A hose spout must come off its flange for clearing without a spanner, yet stay tight at 0.4 MPa in dust and vibration; two of these catches hold it, 300 a year. Each turns on a 13 mm shoulder, 12 mm long, on the spout, and grips an equal shoulder on the fixed flange, 32 mm from the first and parallel to it. Air on the 92 mm joint pulls each catch with 1.3 kN, the rubber rim in the joint brings this to about 2 kN, and a light hammer is at hand.

The catch is a hook that works as a wedge. Its slot is an arc centred 3 mm off the pivot, so turning it draws the far shoulder in at about 5°. That slope is below the friction angle of steel on steel, so it stays where it is tapped. Some 15° of travel beyond the nominal position are worth a further 0.8 mm, which takes up play and wear of the shoulders and the slot. They can't follow the rubber as it sets, since the metal faces of the joint already meet at 32 mm: a rim that leaks is renewed, not hammered tighter.

The plate is S355, 10 mm thick, which leaves 2 mm of play on the shoulders. Above the slot's closed end stand 11 mm of steel. There, 2 kN acting 20 mm away gives about 230 MPa, so mild steel would have nothing in hand.

A 44 mm tail takes the hammer both ways. The slot is open at one side, so the hook swings clear. The outline, slot and 13.3 mm pivot hole are all laser cut.

CAD program (CadQuery, mm):

```python
"""Spout wedge. Turns on the spout; a tap on its tail draws the hook tight behind the fixed flange's shoulder, and a tap back frees it."""

from math import cos, hypot, radians, sin
import cadquery as cq

WEDGE_T = 10
WEDGE_REACH = 32
WEDGE_OFFSET = 3
WEDGE_PIN_D = 13


def on_arc(r, angle):
    a = radians(angle)
    return (r * cos(a), r * sin(a) - WEDGE_OFFSET)


reach = hypot(WEDGE_REACH, WEDGE_OFFSET) + WEDGE_PIN_D / 2

side = (
    cq.Workplane("XY")
    .polyline([(44, -7), (44, 7), (0, 14), (-20, 26), (-40, 26), (-52, 10), (-50, -14), (0, -14)])
    .close()
    .extrude(WEDGE_T)
    .edges("|Z")
    .fillet(5)
)

# the hook's slot, round at its inner end and open through the lower edge
slot = (
    cq.Workplane("XY")
    .moveTo(*on_arc(reach, 240))
    .threePointArc(on_arc(reach, 200), on_arc(reach, 160))
    .tangentArcPoint(on_arc(reach - 15, 160), relative=False)
    .threePointArc(on_arc(reach - 15, 200), on_arc(reach - 15, 240))
    .close()
    .extrude(WEDGE_T)
)

pin_hole = cq.Workplane("XY").circle((WEDGE_PIN_D + 0.3) / 2).extrude(WEDGE_T)

result = side.cut(slot).cut(pin_hole)
```
